A glowing band runs round the shoulder of a driverless truck to show people its state; this piece is the right-hand length. Heights count from the floor, and x rearward from the drive axle. It lies on the hood, whose surface, measured from the truck's centre line and carried on down to the shell, is 507 mm out at a height of 1,258, 500 at 1,300 and 487 at 1,361, and narrows by 8 mm a metre to the rear; near the rear end it curves in by up to 10 more. The hood itself is trimmed upright 493 mm from the centre line, so its face begins only at a height of about 1,333 in front, 1,322 at x = 600, 1,311 at 880 and 1,289 at the band's rear end. Its outside must be flush with the side shell, 6.1 mm outside the hood. The shell's upper edge is at 1,298 from x = 292 to 600 and falls to 1,285 at 880 and 1,257 at 1,086. The tail's length begins at x = 1,100. An LED rope shines through 20 mm holes in the hood, 40 mm apart from x = 330 to 1,050; their centres are at a height of 1,335 as far as x = 600, and fall to 1,316 at 880 and 1,294 at 1,050. People brush against it. The need is 100 a year.

It has to pass light, take knocks and follow a gently curved face. I vacuum-form it from clear-tinted polycarbonate and trim it on a router; 100 a year would not pay for an injection mould 800 mm long. A wall of 6 mm makes it flush with the shell and leaves 0.1 mm for adhesive on the hood. Only the upper 25 to 38 mm of the band lies on the hood's face; the lower 22 to 33 mm stands free. A push of 300 N on 60 mm of the lower edge bends it at 300 × 33 / (60 × 6² / 6) = 28 MPa, under half of what polycarbonate bears.

The wall is 6 mm right out to the edges. Its inner face comes nearest to the centre line at the rear top corner, at about 480 mm, so the block from which the program cuts the band's shape begins at 475 mm and takes nothing off it. Begun at 485.5 mm, it would take up to 1 mm from the top edge near x = 600 and thin the rear top corner to about 1.5 mm, some 5 mm clear of the hood, where a knock can break it.

The lower edge follows the shell's with a gap of about 2 mm, and the rear end stops 2 mm before the tail's length, so scatter in forming does not make the edges clash. The band is 61 mm high in front and 56 at the rear, which covers the row of holes with room above and below.

There are 20 mm of closed hood between the holes. Whether they show as dark patches through 6 mm of plastic is to be tested.

The part in FreeCAD (millimetres):

```python
"""Right light strip."""

import math

import FreeCAD as App
import Part
from FreeCAD import Vector

SKIN = [
    (140, -303, 150, 4.5, 602, 76, 20, 1438, 4.3),
    (280, -303, 150, 4.5, 602, 76, 20, 1438, 4.3),
    (300, -303, 150, 4.5, 600, 76, 20, 1438, 4.3),
    (330, -301, 150, 4.2, 588, 86, 20, 1436, 4.2),
    (365, -296, 150, 3.8, 575, 88, 20, 1434, 4.1),
    (395, -277, 150, 3.3, 567, 70, 20, 1433, 4),
    (418, -220, 150, 2.8, 564, 32, 20, 1433, 4),
    (440, -155, 150, 2.4, 561, 8, 20, 1433, 4),
    (465, -90, 150, 2.2, 560, 0, 20, 1433, 4),
    (500, -20, 150, 2.1, 559, 0, 20, 1433, 4),
    (560, 48, 150, 2, 559, 0, 20, 1433, 4),
    (660, 102, 150, 2, 559, 0, 20, 1433, 4),
    (850, 130, 150, 2, 559, 0, 20, 1427, 4),
    (1000, 151, 148, 2, 552, 0, 20, 1405, 4),
    (1120, 168, 140, 2, 539, 0, 20, 1372, 4),
    (1240, 183, 125, 2, 517, 0, 8, 1316, 4),
    (1300, 191, 115, 2, 506, 0, 8, 1258, 4),
    (1340, 196, 110, 2, 498, 0, 8, 1198, 4),
    (1365, 199, 105, 2, 492, 0, 8, 1140, 3.9),
    (1390, 202, 100, 2, 485, 0, 8, 1050, 3.8),
    (1415, 205, 100, 2, 477, 0, 8, 860, 3.7),
    (1440, 205, 100, 2, 468, 0, 8, 710, 3.6),
    (1470, 205, 100, 2, 455, 0, 8, 590, 3.5),
    (1510, 205, 100, 2, 434, 0, 8, 460, 3.5),
    (1570, 205, 100, 2, 398, 0, 8, 280, 3.5),
]
NOSE_Y, TAIL_DEPTH, TOE_END = 400, 300, 290
SKIN_T = 6
STRIP_SEAM = 1100
STRIP_EDGE_Y = 475  # inside the band's inner face all along, so the wall stays full
SIDE_STRIP = [(295, 1300), (600, 1300, 2000), (880, 1287, 2000), (STRIP_SEAM - 2, 1258), (STRIP_SEAM - 2, 1314), (880, 1342, 2000), (600, 1361, 2000), (305, 1361, 8)]


def outline(points, y):
    """A polygon in x and z, at y. A third number rounds that corner."""
    corners = [Vector(p[0], y, p[1]) for p in points]
    starts, ends, arcs = [], [], []
    for i, corner in enumerate(corners):
        if len(points[i]) < 3:
            starts.append(corner)
            ends.append(corner)
            arcs.append(None)
            continue
        r = points[i][2]
        back = (corners[i - 1] - corner).normalize()
        ahead = (corners[(i + 1) % len(corners)] - corner).normalize()
        half = back.getAngle(ahead) / 2
        start = corner + back * (r / math.tan(half))
        end = corner + ahead * (r / math.tan(half))
        middle = corner + (back + ahead).normalize() * (r / math.sin(half) - r)
        starts.append(start)
        ends.append(end)
        arcs.append(Part.Arc(start, middle, end).toShape())
    edges = []
    for i, arc in enumerate(arcs):
        if arc:
            edges.append(arc)
        edges.append(Part.LineSegment(ends[i], starts[(i + 1) % len(starts)]).toShape())
    return Part.Face(Part.Wire(edges))


def slab(points, t, y):
    """A plate drawn in x and z, t thick outward from y."""
    return outline(points, y).extrude(Vector(0, t, 0))


def running(steps):
    """The running total of the steps, from 0."""
    totals = [0]
    for step in steps:
        totals.append(totals[-1] + step)
    return totals


def even(rows, step=22):
    """Rows at even steps, on curves that pass through the given ones and never overshoot them."""
    runs = [math.hypot(b[0] - a[0], 0.6 * max(abs(b[i] - a[i]) for i in (1, 5, 7)), 3 * (b[4] - a[4])) for a, b in zip(rows, rows[1:])]
    rates = [[(v - u) / h for u, v in zip(a, b)] for a, b, h in zip(rows, rows[1:], runs)]
    slopes = [rates[0], *([2 * p * q / (p + q) if p * q > 0 else 0 for p, q in zip(a, b)] for a, b in zip(rates, rates[1:])), rates[-1]]
    ends, out = running(runs), []
    count = round(ends[-1] / step)
    for s in (i * ends[-1] / count for i in range(count + 1)):
        k = min(sum(end <= s for end in ends), len(runs)) - 1
        t, h = (s - ends[k]) / runs[k], runs[k]
        out.append([(1 + 2 * t) * (1 - t) ** 2 * a + t * (1 - t) ** 2 * h * p + t * t * (3 - 2 * t) * b + t * t * (t - 1) * h * q for a, b, p, q in zip(rows[k], rows[k + 1], slopes[k], slopes[k + 1])])
    return out


def spaced(points, count):
    run, out = running(math.dist(a, b) for a, b in zip(points, points[1:])), []
    for s in (run[-1] * i / count for i in range(count)):
        k = sum(end <= s for end in run) - 1
        out.append([a + (b - a) * (s - run[k]) / (run[k + 1] - run[k]) for a, b in zip(points[k], points[k + 1])])
    return out


def half_ring(row):
    """Points round the right half of the body at one height: 14 on the nose, 18 along the side, 29 on the tail."""
    z, nose, depth, full, half, _, taper, tail, tail_full = row
    ramp = lambda run: (run + math.hypot(run, 20)) / 2
    width = lambda x: half - taper * ramp(x - TOE_END) / 1000
    turns = [(round(math.cos(k * math.pi / 400), 12), math.sin(k * math.pi / 400)) for k in range(201)]
    front = []
    for c, s in turns:
        x = nose + (depth - 12) * (1 - c ** (2 / full)) + 12 * s ** (2 / full)
        front.append((x, NOSE_Y + (width(x) - NOSE_Y) * s ** (2 / full)))
    rear = []
    for c, s in turns:
        x = tail - TAIL_DEPTH * (1 - s ** (2 / tail_full))
        rear.append((x, width(x) * c ** (2 / tail_full)))
    middle = []
    for k in range(18):
        x = front[-1][0] + (rear[0][0] - front[-1][0]) * (k / 18 - 0.1 * math.sin(k * math.pi / 9))
        middle.append((x, width(x)))
    return [Vector(x, y, z) for x, y in (*spaced(front, 14), *middle, *spaced(rear, 28), (tail, 0))]


def spline(points, first, last):
    """A cubic spline through the points at unit parameter steps, with the given end derivatives."""
    n = len(points) - 1
    factors, ways = [0], [first]
    for i in range(1, n):
        factors.append(1 / (4 - factors[-1]))
        ways.append(((points[i + 1] - points[i - 1]) * 3 - ways[-1]) * factors[-1])
    ways.append(last)
    for i in range(n - 1, 0, -1):
        ways[i] = ways[i] - ways[i + 1] * factors[i]
    poles = [points[0], points[0] + first * (1 / 3)]
    for i in range(1, n):
        poles.append(points[i] * 2 - points[i + 1] + (ways[i] * 2 + ways[i + 1]) * (1 / 3))
    poles += [points[n] - last * (1 / 3), points[n]]
    curve = Part.BSplineCurve()
    curve.buildFromPolesMultsKnots(poles, [4] + [1] * (n - 1) + [4], [float(i) for i in range(n + 1)], False, 3)
    return curve.toShape()


def lofted(grid, depth, close, knots):
    """The solid that lies depth under the surface through the grid's rings; close gives the corners that shut each ring, knots the points at which its patches meet."""
    wires = []
    for i, ring in enumerate(grid):
        below, above, line = grid[max(i - 1, 0)], grid[min(i + 1, len(grid) - 1)], []
        for k, p in enumerate(ring):
            q = p + (ring[min(k + 1, len(ring) - 1)] - ring[max(k - 1, 0)]).cross(above[k] - below[k]).normalize() * depth
            line.append(q if 0 < i < len(grid) - 1 else Vector(q.x, q.y, p.z))
        corners = [line[-1], close(line[-1]), close(line[0]), line[0]]
        ways = {k: (line[min(k + 1, len(line) - 1)] - line[max(k - 1, 0)]) * (0.5 if 0 < k < len(line) - 1 else 1) for k in knots}
        arcs = [spline(line[a:b + 1], ways[a], ways[b]) for a, b in zip(knots, knots[1:])]
        wires.append(Part.Wire([*arcs, *(Part.LineSegment(a, b).toShape() for a, b in zip(corners, corners[1:]))]))
    return Part.makeLoft(wires, True, False, False, 8)


def flank(depth):
    """One side of the body, from its nose to past the seam."""
    return lofted([half_ring(row)[:45] for row in even(SKIN) if row[0] < 1395], depth, lambda p: Vector(p.x, NOSE_Y - 20 - depth, p.z), (0, 18, 28, 44))


strip = slab(SIDE_STRIP, 100, STRIP_EDGE_Y)
strip = strip.common(flank(0))
strip = strip.cut(flank(SKIN_T))

result = strip
Part.show(result)
```
